A robot hand holds objects against its hard plastic palm cover and needs a soft, non-slip face there. Heights z are from the palm's base, x runs across toward the little finger and y toward the back, in mm.
- It is bonded into a recess 0.5 deep, from z 1.7 up to a curved top edge between z 64 and 71, and round both sides to y −4.5.
- The cover is curved both ways: at z 9, 29 and 55 it is 50, 63 and 72 wide, with its front at y −20.6, −18.8 and −13.6. Above z 64 it runs into the knuckles' collars.
- A rubber flange round the thumb borders it, through about (x, z) 0, 4; −1, 23; −5, 40; −13, 51; −25, 57.
- Gripping presses objects on it with some 80 N. Dry indoor use, with some grease from tools.
- 1,000 a year.

The palm curves both ways, so a flat sheet cut to outline would wrinkle or pull at its edges. I mould the pad to shape in NBR, which stands the grease.

It is 0.8 mm thick all over: 0.5 mm fills the recess and 0.3 mm stands proud, so that an object touches rubber before it touches the cover. The recess's edge takes the sideways push of a grip, which would otherwise peel the bond. Only along the thumb's flange, which lies in the same recess, is there no such edge: a push that way is left to the bond. Rubber this thin passes it straight down under the object, not over the whole pad: 80 N sideways on 2 cm² makes 0.4 N/mm², and a cyanoacrylate bond to NBR bears several times that. Against peeling, the flange shields the pad's rim there, as it stands just as high 0.2 mm beside it.

Back and front follow the same palm surface at two offsets, so the bond line stays even. On the thumb's side the outline keeps 0.2 mm off the neighbouring flange, and the two can be bonded one after the other without trimming. The face is smooth.

The part in FreeCAD (millimetres):

```python
"""Palm pad."""

import FreeCAD as App
import Part
from FreeCAD import Vector
import math

FINGERS = {
    "Index": (-29.8, 2, 81.5, 7, -5.5, 32, 37),
    "Middle": (-10.6, 4.5, 85.5, 1.5, -1, 37, 41),
    "Ring": (9.2, 4.5, 84, -3.5, 3.5, 35, 39),
    "Little": (27.7, 2, 79, -9, 8, 29, 31),
}
PARTING_SLOPE = 0.08
PAD_SINK = 0.5
PAD_PROUD = 0.3
PALM_ROWS = [
    (0, -20.6, 20.6, -20.6, 20.6, (2, 2)),
    (4, -23.4, 22.8, -20.7, 21.7, (2.3, 2.1)),
    (9, -25.8, 24.7, -20.6, 22.8, (2.7, 2.3)),
    (17, -29.2, 26.6, -20.1, 23.3, (3, 2.5)),
    (29, -33.8, 29, -18.8, 23.5, (3.3, 2.5)),
    (42, -36.4, 31.4, -16.5, 23.7, (4, 2.55)),
    (55, -38, 33.9, -13.6, 24, (4.8, 2.8)),
    (65, -39.4, 36, -11, 24.3, (4.8, 2.8)),
    (75, -40.4, 37.6, -8.4, 24.6, (4.8, 2.8)),
    (86, -40.8, 38.4, -5.4, 24.6, (4.8, 2.8))]
BAND_Z, SADDLES_Z, SIDE_POINTS, SKIN_DRAFT = 64, (75.5, 76.8, 73), 11, 2
CRESTS_X = (-28, -10.2, 8.4, 25.3)
VALLEYS_X = (-19.9, -1.1, 17.3)
ARCH = [(0, 0), (0.16, 0.03), (0.2, 0.35), (0.26, 0.72), (0.58, 0.97)]  # shares of the way from valley to crest: across, and out
ARCH_ROWS = [
    (-10.5, -12, -11, -5, -13.5, 2.1, 0.7),
    (-9.9, -8.6, -5.5, -3, -10, 2, 0.88),
    (-9.7, -4.5, 0, -1.2, -6, 1.9, 1),
    (-9.4, 1, 5.5, 0.4, -2, 1.8, 1.1),
    (-9, 6, 6, 9, 3, 1.8, 1.1)]
PAD_TOP = [(34, 64), (23, 65), (16.5, 66.5), (9.5, 69), (2, 70.3), (-7, 70.8), (-16, 69.8), (-22, 68.2), (-28, 66.8), (-40, 65)]
PAD_BOTTOM, PAD_EDGE_Y = 1.7, -4.5
BOOT_RIM = [(2, 40), (2, 8), (4.5, -2), (23, -2.4), (40, 6.5), (51, 31), (57, 55), (56, 76), (45, 87), (29, 88), (13, 88), (3.5, 74)]


def front(face, y0, y1):
    """Extrudes an (x, z) face along y."""
    return face.translated(Vector(0, y0, 0)).extrude(Vector(0, y1 - y0, 0))


def even(rows):
    """Rows at even steps, on curves that pass through the given ones and never overshoot them: a loft through uneven sections bulges."""
    flat = [(*r[:5], *r[5]) for r in rows]
    steps = [math.hypot(b[0] - a[0], max(abs(v - u) for u, v in zip(a[1:5], b[1:5]))) for a, b in zip(flat, flat[1:])]
    rates = [[(v - u) / h for u, v in zip(a, b)] for a, b, h in zip(flat, flat[1:], steps)]
    slopes = [rates[0], *([2 * p * q / (p + q) if p * q > 0 else 0 for p, q in zip(a, b)] for a, b in zip(rates, rates[1:])), rates[-1]]
    out, count = [], min(max(round(sum(steps) / 15), 20), 40)
    for i in range(count):
        s, k = i * sum(steps) / (count - 1), 0
        while k < len(steps) - 1 and s > steps[k]:
            s, k = s - steps[k], k + 1
        t, h = s / steps[k], steps[k]
        r = [(1 + 2 * t) * (1 - t) ** 2 * a + t * (1 - t) ** 2 * h * p + t * t * (3 - 2 * t) * b + t * t * (t - 1) * h * q
             for a, b, p, q in zip(flat[k], flat[k + 1], slopes[k], slopes[k + 1])]
        out.append((*r[:5], (r[5], r[6])))
    return out


KNUCKLE = {name: Vector(*f[:3]) for name, f in FINGERS.items()}


def between(one, other, t):
    return [a + (b - a) * t for a, b in zip(one, other)]


def eased(points):
    """A polygon's corners drawn in to the fair curve that it frames."""
    return [points[0], *((a + b * 4 + c) / 6 for a, b, c in zip(points, points[1:], points[2:])), points[-1]]


def quarter(edge, crest, n, count):
    """Points at even steps from an edge of the palm, where they start with draft, round to a crest."""
    across, out = Vector(edge.x - crest.x, 0, 0), Vector(0, crest.y - edge.y, crest.z - edge.z)
    lean = math.tan(math.radians(SKIN_DRAFT)) * abs(out.y / across.x)
    shares = [(abs(math.cos(k * math.pi / 400)) ** (2 / n), math.sin(k * math.pi / 400) ** (2 / n)) for k in range(201)]
    fine = [edge + across * (u * (1 - lean * w) - 1) + out * w for u, w in shares]
    run = [0]
    for a, b in zip(fine, fine[1:]):
        run.append(run[-1] + (b - a).Length)
    points = []
    for k in range(count):
        s = run[-1] * k / count
        i = sum(r <= s for r in run) - 1
        points.append(fine[i] + (fine[i + 1] - fine[i]) * ((s - run[i]) / (run[i + 1] - run[i])))
    return points


def palm_row(z):
    """The palm's section at any height: x from and to, y from and to, fullness of back and front."""
    rows = even(PALM_ROWS)
    a, b = next((a, b) for a, b in zip(rows, rows[1:]) if b[0] >= z)
    return between((*a[1:5], *a[5]), (*b[1:5], *b[5]), (z - a[0]) / (b[0] - a[0]))


def palm_edge(z, right):
    return Vector(palm_row(z)[right], PARTING_SLOPE * z, z)


def plain_line(z):
    x0, x1, y0, _, _, n = palm_row(z)
    crest, count = Vector((x0 + x1) / 2, y0, z), SIDE_POINTS + len(SADDLES_Z) * len(ARCH) * 1
    left, right = (quarter(palm_edge(z, k), crest, n, count) for k in (0, 1))
    return [*left, crest, *right[::-1]]


def arched_line(crest_y, crest_z, valley_y, valley_z, edge_z, n, steep):
    knuckles = list(KNUCKLE.values())
    crests = [Vector(x, k.y + crest_y, k.z + crest_z) for x, k in zip(CRESTS_X, knuckles)]
    valleys = [Vector(x, (a.y + b.y) / 2 + valley_y, z + valley_z) for x, z, a, b in zip(VALLEYS_X, SADDLES_Z, knuckles, knuckles[1:])]
    shares = [(u * steep + (1 - steep) * k / len(ARCH), w) for k, (u, w) in enumerate(ARCH)]

    def flank(low, high):
        return [Vector(low.x + (high.x - low.x) * u, low.y + (high.y - low.y) * w, low.z + (high.z - low.z) * w) for u, w in shares]

    left, right = (quarter(palm_edge(knuckles[-k].z + edge_z, k), crests[-k], n, SIDE_POINTS) for k in (0, 1))
    middle = [p for low, a, b in zip(valleys, crests, crests[1:]) for p in (a, *flank(low, a)[:0:-1], *flank(low, b))]
    return eased([*left, *middle, crests[-1], *right[::-1]])


def skin_lines():
    """Lines across the palm's front from the wrist up; each runs on a little past the parting."""
    plain = [plain_line(row[0]) for row in even(PALM_ROWS) if row[0] < BAND_Z]
    frame = [*plain[-2:], *(arched_line(*row) for row in ARCH_ROWS)]
    halved = [line for a, b, c in zip(frame, frame[1:], frame[2:]) for line in (between(b, between(a, c, 0.5), 0.25), between(b, c, 0.5))]
    band = zip(*(eased(column) for column in zip(frame[0], between(*frame[:2], 0.5), *halved, frame[-1])))

    def past(p, q):
        return p + Vector(0, (p - q).Length, 0)

    return [[past(line[0], line[1]), *line, past(line[-1], line[-2])] for line in (between(*plain[:2], -0.5), *plain[:-2], *band)]


def skin_face(inset=0.0):
    lines = skin_lines()

    def ends(items, k):
        return items[max(k - 1, 0)], items[min(k + 1, len(items) - 1)]

    wires = []
    for i, line in enumerate(lines):
        below, above = ends(lines, i)
        inward = []
        for k in range(len(line)):
            a, b = ends(line, k)
            inward.append((above[k] - below[k]).cross(b - a).normalize())
        inward[0], inward[-1] = inward[1], inward[-2]
        curve = Part.BSplineCurve()
        curve.interpolate(Points=[p + way * inset for p, way in zip(line, inward)], Parameters=[float(k) for k in range(len(line))])
        wires.append(Part.Wire([curve.toShape()]))
    return Part.makeLoft(wires, False, False, False, 8).Faces[0]


def palm_body(inset=0.0):
    """All that lies behind the front's skin, seen along its pull."""
    return skin_face(inset).extrude(Vector(0, 45, 0))


def on_palm(z, angle):
    """The point in the middle of the palm's rubber skin at that height, so many degrees round from the front toward the thumb."""
    x0, x1, y0, _, _, n = palm_row(z)
    mid = PARTING_SLOPE * z
    sin, cos = math.sin(math.radians(angle)), math.cos(math.radians(angle))
    r = (abs(2 * sin / (x1 - x0 - cos)) ** n + abs(cos / (mid - y0)) ** n) ** (-1 / n) - (PAD_SINK - PAD_PROUD) / 2
    return Vector((x0 + x1) / 2 - r * sin, mid - r * cos, z)


def curved(points, *corners):
    """An outline of one smooth curve, closed by straight lines."""
    points = [Vector(x, 0, z) for x, z in points]
    rest = [points[-1], *(Vector(x, 0, z) for x, z in corners), points[0]]
    curve = Part.BSplineCurve()
    curve.interpolate(points)
    return Part.Face(Part.Wire([curve.toShape(), *(Part.makeLine(a, b) for a, b in zip(rest, rest[1:]))]))


def pad_field():
    """The palm pad's outline, drawn through the palm from the front."""
    seam = [(p.x + 0.2, p.z + 0.2) for p in palm_ring(BOOT_RIM)[5:14]]
    field = front(curved(PAD_TOP, (-40, PAD_BOTTOM), (34, PAD_BOTTOM)), -30, PAD_EDGE_Y)
    return field.cut(front(curved([(0.8, 0), *seam], (-42, 56), (-42, 0)), -31, 0))


def pad_outside():
    """The pad as if it were solid to the back: the shape of its mould's cavity."""
    return palm_body(-PAD_PROUD).common(pad_field())


def doubled(values):
    """Values round a ring, with one more between each two."""
    count = len(values)
    return [v for k in range(count) for v in (values[k], (9 * (values[k] + values[(k + 1) % count]) - values[k - 1] - values[(k + 2) % count]) / 16)]


def palm_ring(places):
    return [on_palm(z, angle) for z, angle in zip(*(doubled(column) for column in zip(*places)))]


result = pad_outside().cut(palm_body(PAD_SINK))
Part.show(result)
```
